Four upright ribs, 106 mm apart, carry the bed of a rolling side support that is pinned to a machinery skate. Measured down from the bed's load face and sideways from its middle, the bed is 10 mm thick and 240 mm wide, two 30 mm axles pass through at 75 mm to either side and 81.5 mm down, the floor is 149 mm down, a 14 mm coupling pin runs 180 mm to one side and 25 mm down with the skate's wall 15 mm beyond it, and a 10 mm cross plate on the middle line reaches from the bed to 92 mm down, slotted for the rib over its upper part, to 50 mm. One rib may carry 14.7 kN from the bed, and the pin adds up to 2 kN; 1,200 ribs a year.

The rib is a short beam on two axles with an arm to the coupling pin. It is cut by laser from 10 mm S355 and welded to the bed and the cross plate. The axle holes are bored and the eye drilled after welding, so that they line up through all ribs.

The weakest place is the middle, where a slot for the cross plate leaves 40 mm of height. With 14.7 kN there, the moment is 14.7 x 150/4 = 551 N m. That gives 207 MPa, even without the bed's help.

Round each axle the rib reaches 34 mm below the centre, which leaves 19 mm of metal under the hole and 33.5 mm to the floor. Between the axles it is cut back to 92 mm, level with the cross plate.

The arm ends in an eye of 13 mm radius, which clears the skate's wall by 2 mm. Its 14.5 mm hole lets the pin slide. At the arm's neck, about 27 mm high, 2 kN gives 67 MPa. The corners along the lower edge are rounded to 20 mm.

CAD program (build123d, mm):

```python
"""Outrigger rib, drawn upside down: x runs from the bed's middle toward the coupling pin, and y down from the bed's load face.

Its eye lies as high as the lugs on the skate's wall, which hold the same pin, when both stand on their rollers, and the two inner ribs go between the inner lugs.

The axles are parallel to the pins: the outrigger rolls across the skate's way, takes no load off the turntable on the skate, and is unpinned before driving."""

import math
from build123d import *

LEAD_IN = 0.5
PLATE = 10
SLOT_PLAY = 0.4
FRAME_TOP = 139
DECK_TOP = FRAME_TOP + PLATE
LUG_R = 13
LUG_Z = 124
LUG_HOLE = 14.5
ROLLER_D = 135
AXLE_Z = ROLLER_D / 2
AXLE_YS = (-75, 75)
BEARING_D = 30
BED_W = 240
RIB_AXLE, RIB_LOBE, RIB_WAIST, RIB_HEEL, RIB_LUG, RIB_LAP = DECK_TOP - AXLE_Z, 34, 92, 138, 180, 50


def bored_hole(d):
    """Through a plate on z = 0, with a lead-in on both faces."""
    r = d / 2
    with BuildPart(mode=Mode.PRIVATE) as hole:
        with BuildSketch(Plane.XZ):
            Polygon((0, 0), (r + LEAD_IN, 0), (r, LEAD_IN), (r, PLATE - LEAD_IN), (r + LEAD_IN, PLATE), (0, PLATE), align=None)
        revolve(axis=Axis.Z)
    return hole.part


def at_corners(sketch, points):
    return sketch.vertices().filter_by(lambda v: any(math.dist((v.X, v.Y), p) < 1e-3 for p in points))


def span(x0, x1, y0, y1):
    """A rectangle between limits."""
    return Pos((x0 + x1) / 2, (y0 + y1) / 2) * Face.make_rect(abs(x1 - x0), abs(y1 - y0))


def slot_for(x, tab, thickness=PLATE):
    return span(x - (thickness + SLOT_PLAY) / 2, x + (thickness + SLOT_PLAY) / 2, tab[0] - SLOT_PLAY / 2, tab[1] + SLOT_PLAY / 2)


axle, lug, top, flank = AXLE_YS[1], DECK_TOP - LUG_Z, RIB_AXLE + RIB_LOBE, RIB_LOBE - 8
with BuildPart() as rib:
    with BuildSketch() as face:
        crests = [(s * axle + d, top) for s in (1, -1) for d in (flank, -flank)]
        waist, heel, neck = [(RIB_LOBE - 4, RIB_WAIST), (4 - RIB_LOBE, RIB_WAIST)], (-RIB_HEEL, lug + 2 * LUG_R), (RIB_HEEL, lug + LUG_R)
        Polygon((-BED_W / 2, PLATE), (BED_W / 2, PLATE), (RIB_LUG, lug - LUG_R), (RIB_LUG, lug + LUG_R), neck, *crests[:2], *waist, *crests[2:], heel, align=None)
        fillet(at_corners(face, [*crests, *waist, heel, neck]), 20)
        with Locations((RIB_LUG, lug)):
            Circle(LUG_R)
            Circle(LUG_HOLE / 2, mode=Mode.SUBTRACT)
        add(slot_for(0, (RIB_LAP + SLOT_PLAY / 2, RIB_WAIST)), mode=Mode.SUBTRACT)
    extrude(amount=PLATE)
    with Locations(*[(x, RIB_AXLE) for x in AXLE_YS]):
        add(bored_hole(BEARING_D), mode=Mode.SUBTRACT)

result = rib.part
```
